- Closes the outlet of a disinfectant tank: a soft disc on a valve stem, drawn down onto a fixed seat.
- Datum: the seat's face, on the stem's axis.
- Seat: a plastic ring of 8 mm bore with a flat land 0.6 mm wide.
- Stem: has a groove 2 mm in diameter, from the seat's face to 2 mm above it. The stem is 2.9 mm across below and above the groove, and its tip tapers to 2 mm.
- Closing force: 0.4 N from a spring, plus up to 400 mm of liquid above.
- The stem may stand up to 0.1 mm off the seat's axis.
- It always lies in quaternary ammonium solution, and must be replaceable by hand when the valve is cleaned.
- 200 a year.

So light a closing force needs a soft material that stays soft in the solution, hence silicone. A plain ring is enough, and laser cutting it from 2 mm sheet avoids a mould for 200 small pieces. The sheet's own smooth surface does the sealing.

The thickness fills the stem's 2 mm groove, so the pad can't slide along it. The hole is 1.94 mm, slightly under the groove's diameter, and grips it without glue; liquid must not creep past the stem either. To fit it, the hole is stretched over the 2.9 mm tip, by about half, which silicone bears easily. It comes off the same way.

The seat's land ends at 9.2 mm. An outer diameter of 11 mm leaves 0.9 mm beyond it all round, far more than the stem's 0.1 mm offset, so the land is always covered.

The model, in OpenSCAD:

```openscad
// Valve pad.

$fn = 96;

STEM_NECK = 2;
VALVE_WASHER = [11, 2];
STRETCH = 0.97;

eps = 0.01;


module ring(r0, r1, z0, z1) {
    translate([0, 0, z0])
        difference() {
            cylinder(r = r1, h = z1 - z0);
            translate([0, 0, -eps])
                cylinder(r = r0, h = z1 - z0 + 2 * eps);
        }
}


ring(STRETCH * STEM_NECK / 2, VALVE_WASHER[0] / 2, 0, VALVE_WASHER[1]);
```
